- Job: a short bar glued lengthwise under a guitar's soundboard, below one foot of the bridge. It passes the foot's load to the braces in front and behind.
- Datum: the front face of the rear brace.
- The front brace's face lies 52 mm ahead. Both braces are 18 mm high, and each stands square to the soundboard at its own place.
- Soundboard underside: bent by 5° over a radius of 147.5 mm, with the bend's peak 11 mm from the datum. It is practically flat across the bar.
- Bridge foot: centred 26 mm from the datum, pressing down with 63 N for good.
- There is no time for hand fitting.
- Two per guitar, 2,000 a year.

The bar works as a short beam between two braces. It is spruce with the grain lengthwise, 8 mm wide and 10 mm high. With the load at mid-span the moment is 63 x 52 / 4 = 820 N·mm. Over 8 x 10² / 6 = 133 mm³ that makes 6 MPa, which spruce carries for years.

A straight bar would touch the bent soundboard only in part, so the glue face is routed to the same 5° bend. The lower edge runs parallel to it, which keeps the full height everywhere.

Each end is cut square to the soundboard at its own brace, so the two end faces stand 5° out of parallel. They leave 0.05 mm for glue, and nothing needs trimming. The bar is glued on before the braces, because it can't drop in between them: they lean toward each other, and the opening at their lower edges is over 1 mm shorter than the bar's glue face. Each brace then comes up square to the soundboard, along the bar's end. At 10 mm it stays well below the braces' 18 mm.

The model, in OpenSCAD:

```openscad
// Bridge bar, as it lies in the guitar: x across, y forward from the tail, z up from the back. The datum, the rear brace's front face, is at y = 139.

$fn = 720;

TAIL_DEPTH = 102;
TOP_T = 2.5;
// the top is bent behind the bridge
CREASE_Y = 150;
CREASE_R = 150;
TAIL_SLOPE = 2;
NECK_SLOPE = 3;
TOP_BRACES = [[135, 18], [195, 18], [240, 19], [355, 22]]; // place and height
BRACE_W = 8;
BAR_H = 10;
PLAY = 0.1;

APEX = TAIL_DEPTH + CREASE_Y * tan(TAIL_SLOPE);

// A place on the top's outer face, or so deep under it and so far along it, as [y, z].
function on_top(y, depth = 0, along = 0) =
    let (angle = y < CREASE_Y ? TAIL_SLOPE : -NECK_SLOPE)
    [y, APEX + (y - CREASE_Y) * tan(angle)]
        + along * [cos(angle), sin(angle)]
        - depth * [-sin(angle), cos(angle)];

// The top's section between the braces, as [y, z], so deep under the outer face.
function top_line(depth) =
    let (
        bend = CREASE_R * tan((TAIL_SLOPE + NECK_SLOPE) / 2), // from the crease to either end of its arc
        gap = (BRACE_W + PLAY) / 2,
        centre = on_top(CREASE_Y - bend * cos(TAIL_SLOPE), CREASE_R),
        sweep = TAIL_SLOPE + NECK_SLOPE,
        steps = ceil(sweep * $fn / 360)
    )
    [
        on_top(TOP_BRACES[0][0], depth, gap),
        for (i = [0:steps])
            let (angle = TAIL_SLOPE - sweep * i / steps)
            centre + (CREASE_R - depth) * [-sin(angle), cos(angle)],
        on_top(TOP_BRACES[1][0], depth, -gap)
    ];

upper = top_line(TOP_T);
lower = top_line(TOP_T + BAR_H);

rotate([90, 0, 90])
    linear_extrude(height = BRACE_W, center = true)
        polygon(concat(upper, [for (i = [len(lower) - 1:-1:0]) lower[i]]));
```
